Needed: 50 upper decks a year for a small racing quadcopter, covering its flight electronics. All positions in mm from the centre of the motor pattern, with the nose toward −x.

- It sits on four 3.2 mm posts with M2 threads at (±29.5, ±13.5).
- Four propellers, 102 in diameter, turn about (±55, ±65) at the same height as this part. They must never touch it; allow 1 for play and flex.
- A camera plate ends in an upward tongue, 8 × 1.8, across the nose at x = −51.
- The lower deck reaches from x = −57 to 49.5; cover that length.
- The receiver's aerial lies underneath and must keep its signal.
- It carries no flight load. At most 6 g, and cheap.

The aerial rules out metal and carbon. Phenolic laminate passes radio, costs little and is light, and at 1.5 mm it is enough for a cover. It is drilled and routed in one set-up.

The propellers draw the outline. Between the posts there is room for 32 mm of width. Toward the nose the discs close in, so the plate tapers to 23 mm there, and it tapers again at the tail. The smallest gap to a disc is 2.4 mm, which leaves 1.4 mm after play and flex. The bends in the sides are blended at 30 mm radius and the end corners at 2.5 mm.

Post holes are 2.2 mm. A 10 × 2 mm cross slot takes the camera tongue, with two more behind it. Rows of 2 mm slots take out about 590 mm², or 1.2 g, and bring the plate to roughly 5 g. There is also a small square window, and a pair of M2 clearance holes at the nose.

The part in CadQuery (millimetres):

```python
"""Top plate."""

import cadquery as cq

M2_CLEAR = 2.2
NOSE_X = -57
TAIL_X = 49.5
CUTTER_R = 1.1  # corners of the square window; the slots' ends are tighter, at 1
SLOT_W, SLOT_PITCH = 2, 6
SLOT_FROM, SLOT_TO = 3, 23.5  # long slots, each way from the middle
CAMERA_SLOT_X, CAMERA_SLOT_L = -51, 10
NOSE_HOLE = (-53, 9.5)
POST_X = 29.5
POST_Y = 13.5
TOP_T = 1.5
TOP_HALF_W, TOP_TAPER_X = 16, 30
TOP_KNEE, TOP_NOSE_HALF_W = (-46, 12), 11.5
TOP_SHOULDER, TOP_TAIL_HALF_W = (45, 12.5), 5
TOP_CORNER_R, TOP_BLEND_R = 2.5, 30
TOP_WINDOW_X, TOP_WINDOW, TOP_STUB_L = 13, 5.5, 5
TOP_REAR_SLOTS, TOP_END_SLOT, TOP_FRONT_SLOTS = (28.5, 38.5), (42, 47.5), (-32, -27)
TOP_SLANT_SLOTS = [((37, 11.3), -12), ((-40, 10.5), 13)]  # middle and angle
TOP_SLANT_L = 9
TOP_VENTS, TOP_VENT_PITCH = 2, 3.5  # cross slots behind the camera slot


def both_sides(x, y):
    return [(x, y), (x, -y)]


def four_corners(x, y):
    return [(-x, y), (x, y), (x, -y), (-x, -y)]


def corners_at(body, points):
    uprights = body.edges("|Z")
    return body.newObject(
        [uprights.edges(cq.selectors.NearestToPointSelector((x, y, TOP_T / 2))).val() for x, y in points]
    )


def along_x(x0, x1, y):
    """A slot as its middle, overall length and angle."""
    return ((x0 + x1) / 2, y), abs(x1 - x0), 0


def top_holes():
    return four_corners(POST_X, POST_Y) + both_sides(*NOSE_HOLE)


def top_slots():
    slots = [along_x(-SLOT_TO, -SLOT_FROM, row * SLOT_PITCH) for row in range(-2, 3)]
    slots += [along_x(SLOT_FROM, SLOT_TO, row * SLOT_PITCH) for row in (-2, -1, 1, 2)]
    slots += [along_x(SLOT_FROM, SLOT_FROM + TOP_STUB_L, 0), along_x(SLOT_TO - TOP_STUB_L, SLOT_TO, 0)]
    slots += [along_x(*TOP_REAR_SLOTS, row * SLOT_PITCH) for row in (-1, 0, 1)] + [along_x(*TOP_END_SLOT, 0)]
    slots += [((x, s * y), TOP_SLANT_L, s * angle) for (x, y), angle in TOP_SLANT_SLOTS for s in (-1, 1)]
    slots += [along_x(*TOP_FRONT_SLOTS, s * SLOT_PITCH) for s in (-1, 1)]
    return slots + [((CAMERA_SLOT_X + n * TOP_VENT_PITCH, 0), CAMERA_SLOT_L, 90) for n in range(TOP_VENTS + 1)]


def top_blank():
    side = [(TAIL_X, TOP_TAIL_HALF_W), TOP_SHOULDER, (TOP_TAPER_X, TOP_HALF_W), (-TOP_TAPER_X, TOP_HALF_W), TOP_KNEE, (NOSE_X, TOP_NOSE_HALF_W)]
    blank = cq.Workplane("XY").polyline(side + [(x, -y) for x, y in reversed(side)]).close().extrude(TOP_T)
    blank = corners_at(blank, four_corners(TOP_TAPER_X, TOP_HALF_W) + both_sides(*TOP_KNEE)).fillet(TOP_BLEND_R)
    return corners_at(blank, both_sides(*side[0]) + both_sides(*side[1]) + both_sides(*side[-1])).fillet(TOP_CORNER_R)


slots = cq.Workplane("XY")
for middle, length, angle in top_slots():
    slots = slots.moveTo(*middle).slot2D(length, SLOT_W, angle)
slots = slots.extrude(TOP_T)

window = (
    cq.Workplane("XY")
    .center(TOP_WINDOW_X, 0)
    .rect(TOP_WINDOW, TOP_WINDOW)
    .extrude(TOP_T)
    .edges("|Z")
    .fillet(CUTTER_R)
)

plate = (
    top_blank()
    .cut(slots)
    .cut(window)
    .faces(">Z")
    .workplane(origin=(0, 0, 0))
    .pushPoints(top_holes())
    .hole(M2_CLEAR)
)

result = plate
```
